Two of these clamp the stem of a vacuum cup to a frame, one above and one below a 6 mm plate with a 16.5 mm hole. The stem has an M16 x 1.5 thread with 22.7 mm of usable length, and at least 4 mm of that must stay free for setting the height, which leaves 12.7 mm for the pair. They are tightened by hand spanner to about 20 N m, and the upper one also carries a 1,000 N pull in the type test. The stem itself is nickel-plated brass with a 21 mm hexagon, and fitters should need only one size of spanner. Use is indoors, with some oil. At two per cup, 4,000 are needed a year.

The pair may take 12.7 mm of thread, so each nut is 6 mm thick. That is thin for M16, so the thread needs a check: 20 N m gives about 20 / (0.2 x 0.016) = 6.3 kN of clamping force. Counting only half of the thread's cylinder over the 5.4 mm between the countersinks, the shear area is 136 mm² and the stress 46 MPa, which brass bears. The 1,000 N pull is small beside that.

The nut is turned and tapped from the stem's own 21 mm brass hexagon bar, so one bar size and one spanner size serve both. Nickel plating matches the stem's surface.

Corners are chamfered at 30 degrees from a 20 mm face on both sides, and both ends of the thread are countersunk 0.3 mm. The nut therefore has no wrong way up. The 20 mm face overlaps the 16.5 mm hole by at least 1.5 mm all round, even with the stem against the hole's side.

The part in OpenSCAD (millimetres):

```openscad
// Lock nut.

$fn = 96;

EDGE = 0.3;  // broken edges and small lead-ins
HEX_CHAMFER = 30;  // degrees, on the corners of every hexagon
BODY_AF = 21;
MOUNT_D = 16;  // M16 x 1.5, for a bracket with a 16.5 hole
NUT_AF = BODY_AF;  // from the same bar
NUT_T = 6;  // thin, yet its thread bears 14 kN at 0.6 of yield
NUT_FACE_D = 20;
eps = 0.01;

// A hexagon's size over its corners.
function corner_d(af) = af / cos(30);

// How far the chamfer that starts at face_d runs down a hexagon's corners.
function corner_drop(af, face_d) = (corner_d(af) - face_d) / 2 * tan(HEX_CHAMFER);

// A length of hexagon bar on z = 0, with its corners chamfered at both ends.
module hexagon(af, face_d, length) {
    r = corner_d(af) / 2;
    drop = corner_drop(af, face_d);
    intersection() {
        cylinder(r = r, h = length, $fn = 6);
        rotate_extrude()
            polygon([
                [0, 0],
                [face_d / 2, 0],
                [2 * r - face_d / 2, 2 * drop],
                [2 * r - face_d / 2, length - 2 * drop],
                [face_d / 2, length],
                [0, length]
            ]);
    }
}

// A bore through the thickness, with a lead-in at both ends.
module bore(d, thickness) {
    rotate_extrude()
        polygon([
            [0, -eps],
            [d / 2 + EDGE + eps, -eps],
            [d / 2, EDGE],
            [d / 2, thickness - EDGE],
            [d / 2 + EDGE + eps, thickness + eps],
            [0, thickness + eps]
        ]);
}

difference() {
    hexagon(NUT_AF, NUT_FACE_D, NUT_T);
    bore(MOUNT_D, NUT_T);
}
```
